- Leads suction out of a plate at 160 °C to a plastic hose good to 60 °C.
- Datum: the plate's flat side face; distances run outwards on the port's axis.
- Port in the plate: spot face 12 mm across, 2 mm deep; then a 9 mm seal bore, 2.2 mm deep; then M8 × 1 to 18 mm depth. O-ring 6.5 × 1.5 mm.
- A cover's wall stands from 8 to 15 mm, with a notch 6 mm wide, open at the top.
- Outer end: takes an M5 push-in fitting, 13 mm long.
- Load: a careless hand, 50 N sideways at the end of the push-in fitting, must not bend it.
- Room: at most 10 mm above the axis, to clear a bond head.
- It is unscrewed for cleaning, once the plate has been lifted out of the cover with the fitting in it.
- 20 needed each year.

A thin neck between plug and coupling breaks the heat: 4 mm across, bored 2 mm, 20 mm long. In titanium the coupling settles near 45 °C; in stainless it would be about 67 °C, too hot for the hose. The 18 mm coupling sheds what heat arrives and stays 1 mm inside the height limit.

The 50 N acts 46.5 mm from the neck's root and gives 2,325 / 5.9 = 395 MPa, which titanium grade 5 stands when hot. Fillets of 1 mm ease both ends. The neck leaves 1 mm each side in the notch.

An 8 mm hexagon sits on the plate's side of the neck, so tightening never twists it. The flange seats on the spot face. Behind it a 6.7 mm root squeezes the O-ring by 23%. The piece is turned from bar, neck after thread and hexagon last, with the bore drilled from both ends.

The part in build123d (millimetres):

```python
"""Side fitting."""

from build123d import *

EDGE = 0.4  # edge break
CORE = {2.5: 2.05, 3: 2.5, 4: 3.3, 5: 4.2, 6: 5}  # tap drills
PORT_M = 8
PORT_SEAT = 2
SEAL_W = 2.2
PLUG_AF, PLUG_PROUD, FLANGE_D = 8, 2, 11.5
FLANGE_T, PLUG_END, THREAD_CHAMFER = 1.5, 16.5, 0.6
ORING_ROOT = 6.7
NECK_D, NECK_END, COUPLING_D, COUPLING_END, COLLAR_D, COLLAR_END = 4, 22, 18, 32, 14, 36.5
NECK_FILLET, NECK_BORE, PLUG_BORE = 1, 2, 3
PUSH_IN_TAP, PUSH_IN_DRILL = 6, 9
PUSH_IN_M = 5
UP = (Align.CENTER, Align.CENTER, Align.MIN)

with BuildPart() as fitting:
    with Locations((0, 0, -PLUG_END)):
        Cylinder(PORT_M / 2, PLUG_END - PORT_SEAT - SEAL_W, align=UP)
        chamfer(fitting.edges().sort_by(Axis.Z)[0], THREAD_CHAMFER)
        Cylinder(ORING_ROOT / 2, PLUG_END, align=UP)
    with Locations((0, 0, -PORT_SEAT)):
        Cylinder(FLANGE_D / 2, FLANGE_T, align=UP)
    with BuildSketch(Plane.XY.offset(-PORT_SEAT)):
        RegularPolygon(PLUG_AF / 2, 6, major_radius=False)
    extrude(amount=PORT_SEAT + PLUG_PROUD)
    Cylinder(NECK_D / 2, NECK_END, align=UP)
    with Locations((0, 0, NECK_END)):
        for d, end in (COUPLING_D, COUPLING_END), (COLLAR_D, COLLAR_END):
            Cylinder(d / 2, end - NECK_END, align=UP)
    rims = fitting.edges().filter_by(GeomType.CIRCLE).sort_by(Axis.Z)
    chamfer([rims[-1], *rims.group_by(SortBy.RADIUS)[-1]], EDGE)
    fillet(fitting.edges().filter_by(GeomType.CIRCLE).group_by(SortBy.RADIUS)[0], NECK_FILLET)
    with Locations(Pos(Z=-PLUG_END) * Rot(X=180)):
        CounterBoreHole(NECK_BORE / 2, PLUG_BORE / 2, PLUG_END)
    with Locations((0, 0, COLLAR_END)):
        Hole(PUSH_IN_M / 2, PUSH_IN_TAP)
        Hole(CORE[PUSH_IN_M] / 2, PUSH_IN_DRILL)

result = fitting.part
```
